A thruster's cable, 9 mm across with a rubber jacket, runs down the transom of a survey boat, and this clip holds it there. Behind the cable lies a flat metal plate, 54 x 14 mm. Measured from the plate's centre, two M4 screws with 9 mm washers stand 21 mm to either side, and the cable crosses midway between them. The clip must stop a 20 N tug from reaching the plug above, without cutting the jacket, and has to open with a hand tool when the thruster is changed. Waves wash over it and it gets bumped on ramps. Each boat carries two, so 300 a year are needed.

Holding by friction means squeezing the jacket by a set amount. I make the clip's inside 8.2 mm high over a 9 mm cable, so it pinches by 0.8 mm once both feet are flat on the plate. The screws can't overdo it. Whether that holds 20 N is to be tested on the real jacket.

It is a strip of 1 mm stainless 316, laser cut and formed over a mandrel, then tumbled and passivated. Steel keeps the pinch where a plastic clip would relax, and it survives ramps.

The arch is 9.2 mm wide inside with 4 mm corners, close to the cable's own round, so it presses the jacket over an arc and not along a line. Tumbling dulls the strip's edges. The strip is 14 mm wide and 54 mm long, the same as the plate. Its 4.5 mm holes lie 6 mm from the ends, enough for the washers, and the ends are rounded to 3 mm.

The model, in FreeCAD:

```python
"""Cable saddle."""

import FreeCAD as App
import Part
from FreeCAD import Vector

SADDLE_HOLES = 42
SADDLE_W = 14
SADDLE_T = 1
SADDLE_R = 4
SADDLE_GAP = 9.2
CABLE_D = 9
SADDLE_L, SADDLE_H = SADDLE_HOLES + 12, CABLE_D - 0.8  # it pinches the cable's jacket against its plate

t, half = SADDLE_T, SADDLE_GAP / 2


def rounded_profile(corners, y):
    """Face in the plane at y, from right-angled corners (x, z, radius)."""
    points = [Vector(x, y, z) for x, z, r in corners]
    ends = []
    for i, p in enumerate(points):
        r = corners[i][2]
        before = (points[i - 1] - p).normalize()
        after = (points[(i + 1) % len(points)] - p).normalize()
        ends.append((p + before * r, p + after * r))
    edges = []
    for i, p in enumerate(points):
        r = corners[i][2]
        a, b = ends[i]
        edges.append(Part.LineSegment(ends[i - 1][1], a).toShape())
        if r > 0:
            centre = a + b - p
            middle = centre + (p - centre).normalize() * r
            edges.append(Part.Arc(a, middle, b).toShape())
    return Part.Face(Part.Wire(edges))


profile = rounded_profile([
    (-SADDLE_L / 2, 0, 0),
    (-half, 0, 2 * t),
    (-half, SADDLE_H, SADDLE_R),
    (half, SADDLE_H, SADDLE_R),
    (half, 0, 2 * t),
    (SADDLE_L / 2, 0, 0),
    (SADDLE_L / 2, t, 0),
    (half + t, t, t),
    (half + t, SADDLE_H + t, SADDLE_R + t),
    (-half - t, SADDLE_H + t, SADDLE_R + t),
    (-half - t, t, t),
    (-SADDLE_L / 2, t, 0),
], -SADDLE_W / 2)
saddle = profile.extrude(Vector(0, SADDLE_W, 0))

saddle = saddle.makeFillet(3, [e for e in saddle.Edges
                               if abs(e.CenterOfMass.x) > SADDLE_L / 2 - 0.1 and abs(e.Length - t) < 0.01])

for x in (-SADDLE_HOLES / 2, SADDLE_HOLES / 2):
    saddle = saddle.cut(Part.makeCylinder(2.25, 4 * t, Vector(x, 0, -2 * t)))

result = saddle
Part.show(result)
```
